This is the floor of a rover's electronics housing, 150 a year, kept from rain but open to damp air. It lies on two beams 20 mm wide, centred 125 mm ahead of and behind the plate's centre, and is held to them by M5 screws 140 mm to each side; four posts 20 mm square stand on the beams at 125 mm lengthwise and 178 mm sideways, and nothing may project beyond their outer faces. Four M4 rubber mounts, 104 mm behind and 75 mm ahead of centre and 140 mm to each side, carry a 2 kg shelf that sees 3 g on bumps, and an inertial unit is screwed on from above with two M4 screws 109 mm ahead, 35 mm to each side.

The load is small: 2 kg at 3 g is 59 N, about 15 N a mount, and each mount stands within 40 mm of a beam's inner face. Flat 2 mm aluminium sheet is enough, laser cut and powder coated, with no folds.

The outline is a rectangle of 269 x 375 mm with its corners cut out for the posts. It keeps 0.5 mm from each post and ends 0.5 mm inside their outer faces, so outer panels can lie flat against the frame.

Beam screws get 5.5 mm holes and the rubber mounts 4.5 mm holes. The inertial unit's two holes are 5.4 mm, for M4 clinch nuts, because its screws come from above and a loose nut underneath would be awkward to hold.

The model, in CadQuery:

```python
"""Base plate. X is forward, Y left, Z up.

The origin is the rover's, on the ground under the middle of the wheelbase: the plate's centre lies at X -23, Y 0, and its underside at Z 365.
"""

import cadquery as cq

SIDES = (1, -1)
CLEAR = {3: 3.4, 4: 4.5, 5: 5.5, 6: 6.6, 8: 8.4}
CLINCH_HOLE = {3: 4.2, 4: 5.4, 5: 6.4, 6: 8.7}
SHEET = 2
DECK = 290
RAIL_H = 15
CELL = 20
FRAME_X = (-148, 102)
FRAME_Z = DECK + RAIL_H
POST_Y = 178
BASE_Z = FRAME_Z + 3 * CELL
SHELF_X, SHELF_Y = (-135, 60), 148
NAVIGATOR = (86, 0, BASE_Z + SHEET), (40, 56, 24), (0, 70)


def corners(spacing):
    return sorted({(i * spacing[0] / 2, j * spacing[1] / 2) for i in SIDES for j in SIDES})


def feet(unit):
    """The places of the feet under a box or board."""
    return [(unit[0][0] + x, unit[0][1] + y) for x, y in corners(unit[2])]


BASE_SEATS = [(x, s * 140) for x in FRAME_X for s in SIDES]
MOUNT_SEATS = [(x, s * (SHELF_Y - 8)) for x in (SHELF_X[0] + 8, SHELF_X[1] - 8) for s in SIDES]


def pad(length, width, r):
    """A sheet with rounded corners, centred on the frame."""
    return (
        cq.Workplane("XY", origin=(sum(FRAME_X) / 2, 0, BASE_Z))
        .rect(length, width)
        .extrude(SHEET)
        .edges("|Z")
        .fillet(r)
    )


plate = (
    pad(FRAME_X[1] - FRAME_X[0] + CELL - 1, 2 * POST_Y - CELL - 1, 3)
    .union(pad(FRAME_X[1] - FRAME_X[0] - CELL - 1, 2 * POST_Y + CELL - 1, 3))
    .faces(">Z")
    .workplane(origin=(0, 0, 0))
    .pushPoints(BASE_SEATS)
    .hole(CLEAR[5])
    .pushPoints(MOUNT_SEATS)
    .hole(CLEAR[4])
    .pushPoints(feet(NAVIGATOR))
    .hole(CLINCH_HOLE[4])
)

result = plate
```
